Third of four reductions in a 9 g servo, this double gear passes torque to the output wheel. Heights are from the thrust face below it, in mm.
- It turns freely on a fixed 1.2 steel pin, between that face and another at 6.4.
- Driver, at 6.0 centres: 7 teeth, module 0.35, 27°, shift 0.55, root 1.88 across, from -0.3 to 2.05. The step is 27:7, with 0.03 backlash.
- Driven wheel, on the driver's axis: 26 teeth, module 0.35, 28°, 9.7 over the tips, from 2.1 to 6.15. The step is 26:8, with 0.02 backlash; it is cut for a pinion shift of 0.35.
- The housing leaves a radius of 5.15 round the larger gear.
- Torque passed on: 0.058 N m at stall, a quarter of that in steady use.
- Light, greased once for life; 500,000 a year.

Both sets of teeth must run true to one bore, so wheel and pinion are a single acetal moulding, with all teeth and the bore pin in the same mould half. Acetal is light and slides well on greased steel.

The 27-tooth wheel is 10.0 mm over its tips, which leaves 0.06 mm to the driver's roots. Its face of 1.75 mm fits under the driven wheel. The 8-tooth pinion is 4.55 mm long and covers that wheel's whole face: at stall it carries 41 N, or 41 / (4.05 × 0.35) = 29 MPa before the tooth's shape is counted.

The total height of 6.3 mm leaves 0.1 mm of end float, and the 1.23 mm bore 0.03 mm of play. A shallow ring is dished out of the web to thin it. Three gates, spaced evenly, fill the wheel round; they sit in wells 0.25 mm deep, so torn stubs can't rub.

CAD program (CadQuery, mm):

```python
"""Gear 3."""

import math
import cadquery as cq


class Stage:
    def __init__(self, pinion, wheel, module, angle, centres, shift, pinion_tip_d, wheel_tip_d, backlash):
        self.pinion, self.wheel = pinion, wheel
        self.module, self.angle = module, angle
        self.centres, self.shift = centres, shift
        self.pinion_tip_d, self.wheel_tip_d = pinion_tip_d, wheel_tip_d
        self.backlash = backlash


WALL = 1.05
END_FLOAT = 0.15
CENTRES = 6.0
STAGES = [
    Stage(9, 47, 0.2, 20, 5.6, 0.5, 2.36, 9.6, 0.05),
    Stage(7, 28, 0.35, 28, CENTRES, 0.55, 3.38, 9.96, 0.05),
    Stage(7, 27, 0.35, 27, CENTRES, 0.55, 3.4, 10.0, 0.03),
    Stage(8, 26, 0.35, 28, CENTRES, 0.35, 3.66, 9.7, 0.02),
]
TIP_CLEARANCE = 0.06
GEAR_Z = [16.1, 17.3, 18.55, 20.6]  # undersides of gears 1, 2, 3 and the output gear; with all end float taken up the wheels stay 0.15 apart
FACE_W = [0.9, 0.9, 1.75, 4.05]
THRUST_GAP = END_FLOAT / 3  # under, between and over the two gears of each axis
RUN, BORE_CHAMFER = 0.03, 0.1  # running play on the diameter, and the bores' lead-in
PIN_D = 1.2
PIN_SEAT_Z = 24.9
WEB_D, WEB_HUB_D, WEB_DEPTH = 7.2, 4.2, 0.25  # dished web of gear 3
GATE_RING_D, GATES, WELL_D, WELL_DEPTH, PIP_D, PIP_H = 6.7, 3, 1.0, 0.25, 0.45, 0.15  # pin gates under each wheel


def level(z):
    return cq.Workplane("XY", origin=(0, 0, z))


def polar(r, degrees):
    return r * math.cos(math.radians(degrees)), r * math.sin(math.radians(degrees))


def tip_radius(stage, wheel):
    return (stage.wheel_tip_d if wheel else stage.pinion_tip_d) / 2


def involute(angle):
    return math.tan(angle) - angle


def gear_outline(z, stage, wheel):
    """Involute teeth; each root is one arc, tangent to both flanks. The first tooth stands on +x."""
    count, both, pressure = stage.wheel if wheel else stage.pinion, stage.pinion + stage.wheel, math.radians(stage.angle)
    pitch, base = 360 / count, stage.module * count / 2 * math.cos(pressure)
    tip, root = tip_radius(stage, wheel), stage.centres - tip_radius(stage, not wheel) - TIP_CLEARANCE

    # Tooth thickness on the base circle, in base modules
    thickness = math.pi / 2 + 2 * stage.shift * math.tan(pressure) + stage.pinion * involute(pressure)
    if wheel:
        working = math.acos(stage.module * both / 2 * math.cos(pressure) / stage.centres)
        thickness = math.pi + both * (involute(working) - stage.backlash / (2 * stage.centres)) - thickness

    def half_width(r):
        return math.degrees(thickness / count - involute(math.acos(min(base / r, 1))))

    # The root arc ends at the flank's foot: on the radial part inside the base circle, or else on the involute
    gap = math.radians(pitch / 2 - half_width(base))
    foot = root * math.cos(gap) / (1 - math.sin(gap))
    if foot > base:
        root_r = 0
        for _ in range(20):
            root_r = base * math.radians(pitch / 2 - half_width(root + root_r))
        foot = math.hypot(base, math.sqrt((root + root_r) ** 2 - base ** 2) - root_r)

    start = max(base, foot)
    flank = [start + (tip - start) * share for share in (0, 0.1, 0.35, 0.65, 1)]
    teeth = level(z).moveTo(*polar(foot, -half_width(foot)))
    for middle in (k * pitch for k in range(count)):
        rising = [polar(r, middle - half_width(r)) for r in flank]
        falling = [polar(r, middle + half_width(r)) for r in reversed(flank)]
        if foot < start:
            teeth = teeth.lineTo(*rising[0])
        teeth = (
            teeth.spline(rising[1:], includeCurrent=True)
            .threePointArc(polar(tip, middle), falling[0])
            .spline(falling[1:], includeCurrent=True)
        )
        if foot < start:
            teeth = teeth.lineTo(*polar(foot, middle + half_width(foot)))
        teeth = teeth.threePointArc(polar(root, middle + pitch / 2), polar(foot, middle + pitch - half_width(foot)))
    return teeth.close()


def gate_wells():
    """Sunk in the underside of a wheel, so that what is left of each torn gate stays below the running face."""
    wells = level(0).polarArray(GATE_RING_D / 2, 0, 360, GATES).circle(WELL_D / 2).extrude(WELL_DEPTH)
    pips = level(WELL_DEPTH).polarArray(GATE_RING_D / 2, 0, 360, GATES).circle(PIP_D / 2).extrude(-PIP_H)
    return wells.cut(pips)


k = 2
shaft_d = PIN_D

height = [*GEAR_Z, PIN_SEAT_Z][k + 2] - GEAR_Z[k] - THRUST_GAP
gear = gear_outline(0, STAGES[k], True).extrude(FACE_W[k])
gear = gear.union(gear_outline(FACE_W[k], STAGES[k + 1], False).extrude(height - FACE_W[k]))
if FACE_W[k] > WALL + WEB_DEPTH:
    gear = gear.cut(level(FACE_W[k]).circle(WEB_D / 2).circle(WEB_HUB_D / 2).extrude(-WEB_DEPTH))
gear = gear.cut(gate_wells())

bore_r = (shaft_d + RUN) / 2
bore = (
    cq.Workplane("XZ")
    .polyline([(0, 0), (bore_r + BORE_CHAMFER, 0), (bore_r, BORE_CHAMFER), (bore_r, height), (0, height)])
    .close()
    .revolve(360, (0, 0, 0), (0, 1, 0))
)
gear = gear.cut(bore)

result = gear
```
